A robot deburring spindle has a 46 mm holder body and a slimmer motor behind it. This part joins them on one axis. Distances run forward from the holder's rear face.

- Body: its end face is at 14 mm. Ahead of that face lie a 39 mm bore 2.5 mm deep, an M38 × 0.75 thread to 7.7 mm deep, and a floor at 9 mm.
- Motor: a 39.96 mm flange, 2.5 mm thick, whose front face must seat at 2.5 mm; ahead of it an M32 × 0.75 nose reaching 8.5 mm.
- A 20 mm coupling turns at 10,000 rpm on the axis, from 6.5 mm forward.
- Loads: 1.2 N m peak torque, about 1 kg of overhung motor, and 30 N m when the threads are tightened.
- Nothing may exceed 46 mm diameter.
- 300 a year.

The job is alignment: two threaded joints, each with its own pilot, because threads alone do not centre. C45 bar, turned, suits a plain round part at this volume.

The front spigot is 8.5 mm long in a 9 mm recess, so the 46 mm shoulder seats and the spigot's end does not. It carries the M38 thread, a relief groove and a 38.96 mm pilot. At the rear, a 40 mm counterbore 2.5 mm deep centres the motor's flange, with 6 mm of M32 thread ahead of it and a relief beyond.

A 23 mm bore gives the coupling 1.5 mm all round and still leaves nearly 7 mm of wall under the spigot's thread relief. The spigot is turned first. The motor's end is then cut in jaws bored to the finished outside, which keeps the two pilots in line.

The model, in FreeCAD:

```python
"""Motor adapter. z = 0 is the spigot's front end and z runs to the rear; the holder's rear face is at z = 22.5."""

import FreeCAD as App
import Part
from FreeCAD import Vector

HOLDER_D = 46
MOTOR_D = 40
PILOT = 0.04
EDGE, LEAD_IN, THREAD_LEAD = 0.3, 0.5, 0.6  # chamfers
RELIEF_W = 1.3  # width of the thread reliefs
RELIEF_UNDER, RELIEF_OVER = 1.1, 0.3
BODY_THREAD_D = 38  # M38 x 0.75 at both ends of the body
BAND_L = 14  # the adapter's share of the holder's length
ADAPTER_PILOT_D, ADAPTER_PILOT_L, ADAPTER_SPIGOT_L = 39, 2.5, 8.5
ADAPTER_L = ADAPTER_SPIGOT_L + BAND_L
MOTOR_THREAD_D, MOTOR_THREAD_L, CAP_FLANGE_L, COUPLING_ROOM_D = 32, 6, 2.5, 23
adapter_seat = ADAPTER_L - CAP_FLANGE_L
adapter_floor = adapter_seat - MOTOR_THREAD_L - RELIEF_W
ADAPTER_RELIEF_Z0 = ADAPTER_SPIGOT_L - ADAPTER_PILOT_L - RELIEF_W + LEAD_IN
ADAPTER_RELIEF_Z1 = ADAPTER_RELIEF_Z0 + RELIEF_W
ADAPTER_OUTSIDE = [
    (BODY_THREAD_D, 0, THREAD_LEAD), (BODY_THREAD_D, ADAPTER_RELIEF_Z1), (ADAPTER_PILOT_D - PILOT, ADAPTER_RELIEF_Z1 + LEAD_IN),
    (ADAPTER_PILOT_D - PILOT, ADAPTER_SPIGOT_L), (HOLDER_D, ADAPTER_SPIGOT_L, EDGE), (HOLDER_D, ADAPTER_L, LEAD_IN)]
ADAPTER_BORE = [
    (COUPLING_ROOM_D, 0, EDGE), (COUPLING_ROOM_D, adapter_floor, LEAD_IN), (MOTOR_THREAD_D, adapter_floor), (MOTOR_THREAD_D, adapter_seat, EDGE),
    (MOTOR_D, adapter_seat), (MOTOR_D, ADAPTER_L, EDGE)]


def half_section(outside, bore):
    """Half of a turned piece's section, with its corners broken."""
    corners = outside + bore[::-1]
    points = [Vector(d / 2, 0, z) for d, z, *_ in corners]
    profile = []
    for i, corner in enumerate(corners):
        point = points[i]
        if len(corner) == 3:
            size = corner[2]
            for neighbour in (points[i - 1], points[(i + 1) % len(points)]):
                profile.append(point + (neighbour - point).normalize() * size)
        else:
            profile.append(point)
    return Part.Face(Part.makePolygon(profile + profile[:1]))


def outer_groove(d, z0, z1):
    ring = Part.makeCylinder(HOLDER_D, z1 - z0, Vector(0, 0, z0))
    return ring.cut(Part.makeCylinder(d / 2, z1 - z0, Vector(0, 0, z0)))


def inner_groove(d, z0, z1):
    return Part.makeCylinder(d / 2, z1 - z0, Vector(0, 0, z0))


adapter = half_section(ADAPTER_OUTSIDE, ADAPTER_BORE).revolve(Vector(0, 0, 0), Vector(0, 0, 1), 360)
adapter = adapter.cut(outer_groove(BODY_THREAD_D - RELIEF_UNDER, ADAPTER_RELIEF_Z0, ADAPTER_RELIEF_Z1))
adapter = adapter.cut(inner_groove(MOTOR_THREAD_D + RELIEF_OVER, adapter_floor, adapter_floor + RELIEF_W))

result = adapter.removeSplitter()
Part.show(result)
```
